A rocking wheel carrier turns on the end of a fixed 40 mm shaft and must not slide off. The shaft's end face has a central M10 thread; its bolt bears through a lock washer 16.6 mm across. The carrier's plastic bush ends in a flange 52 mm in diameter, which lies 0.8 mm behind the shaft's end face and rocks 6° each way. Design the retaining piece between bolt and flange for an outward push of 2.2 kN, in splashed concrete water. There are two in each robot, so 100 a year.

A plain disc does this job. It seats on the shaft's end, so the bolt can be fully tightened while the flange keeps its 0.8 mm of play.

A diameter of 56 mm covers the whole 52 mm flange, so the plastic is not loaded on a narrow edge. The push acts at about 23 mm radius and is held by the lock washer at 8.3 mm. Taken as simple radial strips, 2,200 / (2π × 8.3) × 14.7 = 620 N·mm per mm of width, and 4 mm of thickness gives 233 MPa, just under the 235 MPa yield; the closed ring is stiffer than loose strips. At 3 mm the same sum gives 413 MPa.

It is laser-cut from 4 mm S235 with an 11 mm hole for the bolt, and zinc plated.

CAD program (FreeCAD, mm):

```python
"""Pivot washer."""

import FreeCAD as App
import Part
from FreeCAD import Vector

CLEAR = {3: 3.4, 4: 4.5, 5: 5.5, 6: 6.6, 8: 9, 10: 11}
PIVOT_WASHER_D = 56
WASHER_T = 4

washer = Part.makeCylinder(PIVOT_WASHER_D / 2, WASHER_T)
washer = washer.cut(Part.makeCylinder(CLEAR[10] / 2, WASHER_T + 2, Vector(0, 0, -1)))

result = washer
Part.show(result)
```
